Requirements for the fixed outer gear of a two-stage planetary reducer. Its reaction torque is measured, so it must be held against turning by one neighbour only. Heights are from the retaining ring on which it stands.

- Planets: module 0.5, 20°, 24 teeth, shift -0.15, on a 9.75 radius, three at 15.4 to 23.4 and three at 32.8 to 40.8.
- Measuring tube: external spline with 63 teeth of the same module, shift -0.15, tip diameter 32.35, from 0.2 to 6.2. This alone takes the torque.
- Housing bore round it: 36 H7. It may centre the gear but not hold it.
- Flange face above: 41.5.
- Washers 30 across must pass through the gear.
- Torque 11.6 N m; 205 N at the mesh of each lower planet, 39 N at that of each upper one. Greased. 600 a year.

Spline and planets use the same 63-tooth form, so one set of teeth can run the full length. It serves both stages and locks on the tube, with no second operation or joint. Straight-through teeth can also be broached in one pass, which suits 600 a year better than shaping.

The gear is 42CrMo4, turned from tube, broached, hardened and then ground outside, because hardening moves a thin ring. It is 35.95 mm across: 0.05 mm of clearance centres it in the housing yet lets the torque go to the tube. Behind the tooth roots, at 32.6 mm, 1.7 mm of wall remains.

Tooth tips stand at 30.5 mm, so the 30 mm washers pass. The length of 41.3 mm covers both planet rows and leaves 0.2 mm under the flange. Chamfered ends help the teeth over planets and spline.

The model, in build123d:

```python
"""Ring gear."""

import math
from build123d import *

LEAD = 0.3
Z_PLATE = 346
SEAT_D = 28
GEAR_BORE = 36
Z_TUBE = Z_PLATE - 4.5
TUBE = [(27, 5.5), (SEAT_D - 0.03, 15), (41, 3), (GEAR_BORE - 0.03, 24), (16, 12.5)]  # the measuring tube below its teeth, from below: diameter, length
RETAINER_GROOVE = (1.5, 1)
Z_RING_GEAR = Z_TUBE + sum(s[-1] for s in TUBE) + sum(RETAINER_GROOVE)
Z_SPINDLE = 321
SPINDLE = [(9.97, 19), (12.005, 16), (14.5, 22), (12.005, 5), (11.8, 27.5)]
MODULE, SUN_TEETH, PLANET_TEETH, SHIFT, BACKLASH, FACE = 0.5, 15, 24, 0.15, 0.04, 8  # gearing
RING_TEETH = SUN_TEETH + 2 * PLANET_TEETH
CARRIER_T = 8
END_PLAY = 0.2
RING_GEAR_D = GEAR_BORE - 0.05
THRUST_T = 0.5
TOOTH_LEAD = 0.5
PLANET_Z = CARRIER_T + THRUST_T + END_PLAY
STAGE_L = PLANET_Z + FACE + END_PLAY + THRUST_T
Z_CARRIERS = [Z_SPINDLE + sum(s[-1] for s in SPINDLE) + k * STAGE_L for k in range(2)]
Z_FRONT_FLANGE = Z_CARRIERS[1] + STAGE_L
RING_GEAR_L = Z_FRONT_FLANGE - Z_RING_GEAR
Z = Vector(0, 0, 1)


def polar(r, angle, z=0):
    return Vector(r * math.cos(math.radians(angle)), r * math.sin(math.radians(angle)), z)


def contour(steps, z):
    points = []
    for step in steps:
        points += [(step[0] / 2, z), (step[-2] / 2, z := z + step[-1])]
    return [p for k, p in enumerate(points) if k == 0 or math.dist(p, points[k - 1]) > 1e-6]


def section(outside, inside=(), z=0, edge=LEAD):
    """Half section of a turned piece, with its square outer corners chamfered."""
    outer = contour(outside, z)
    ring = outer + (contour(inside, z)[::-1] if inside else [(0, outer[-1][1]), (0, z)])
    ring = [Vector(*p) for k, p in enumerate(ring) if math.dist(p, ring[k - 1]) > 1e-6]
    points = []
    for before, here, after in zip(ring[-1:] + ring, ring, ring[1:] + ring[:1]):
        come, go = here - before, after - here
        cut = min(edge, 0.3 * come.length, 0.3 * go.length)
        square = here.X > 0 and cut > 0.14 and come.normalized().cross(go.normalized()).Z > 0.999
        points += [here - come.normalized() * cut, here + go.normalized() * cut] if square else [here]
    return Face(Wire.make_polygon([(p.X, 0, p.Y) for p in points]))


def turn(outside, inside=(), z=0, edge=LEAD):
    revolve(section(outside, inside, z, edge), Axis.Z)


def flank(teeth, shift, thinner, root, tip, count):
    """Radius and half angle of an involute tooth, from root to tip."""
    pitch, involute = MODULE * teeth / 2, lambda t: math.tan(t) - t
    base = pitch * math.cos(math.radians(20))
    half = (MODULE * (math.pi / 2 + 2 * shift * math.tan(math.radians(20))) - thinner) / (2 * pitch) + involute(math.radians(20))
    low, high = pitch + MODULE * (shift - root), pitch + MODULE * (shift + tip)
    radii = [max(low, base) + (high - max(low, base)) * k / (count - 1) for k in range(count)]
    return [(low, math.degrees(half))] * (low < base) + [(r, math.degrees(half - involute(math.acos(base / r)))) for r in radii]


def tooth_points(teeth, shift, thinner=BACKLASH, root=1.25, tip=1.0, phase=0.0):
    side = flank(teeth, shift, thinner, root, tip, 3)
    return [[[polar(r, phase + 360 * k / teeth + way * half) for r, half in side[::-way]] for way in (-1, 1)] for k in range(teeth)]


def gear(teeth, shift, **form):
    """Outline of a spur gear with a tooth on +x, its flanks as arcs."""
    edges, points = [], tooth_points(teeth, shift, **form)
    for (rise, fall), (following, _) in zip(points, points[1:] + points[:1]):
        edges += [Edge.make_line(*rise[:2])] * (len(rise) > 3) + [Edge.make_three_point_arc(*rise[-3:]), Edge.make_line(rise[-1], fall[0])]
        edges += [Edge.make_three_point_arc(*fall[:3])] + [Edge.make_line(*fall[-2:])] * (len(fall) > 3) + [Edge.make_line(fall[-1], following[0])]
    return Face(Wire(edges))


RING_FORM = dict(thinner=-BACKLASH / 2, root=0.85, tip=1.25, phase=180 / RING_TEETH)  # the room inside the ring gear

with BuildPart() as ring:
    turn([(RING_GEAR_D, RING_GEAR_L)], [(MODULE * (RING_TEETH - 2 * SHIFT - 2), RING_GEAR_L)], edge=TOOTH_LEAD)
    extrude(gear(RING_TEETH, -SHIFT, **RING_FORM), RING_GEAR_L, dir=Z, mode=Mode.SUBTRACT)

result = ring.part
```
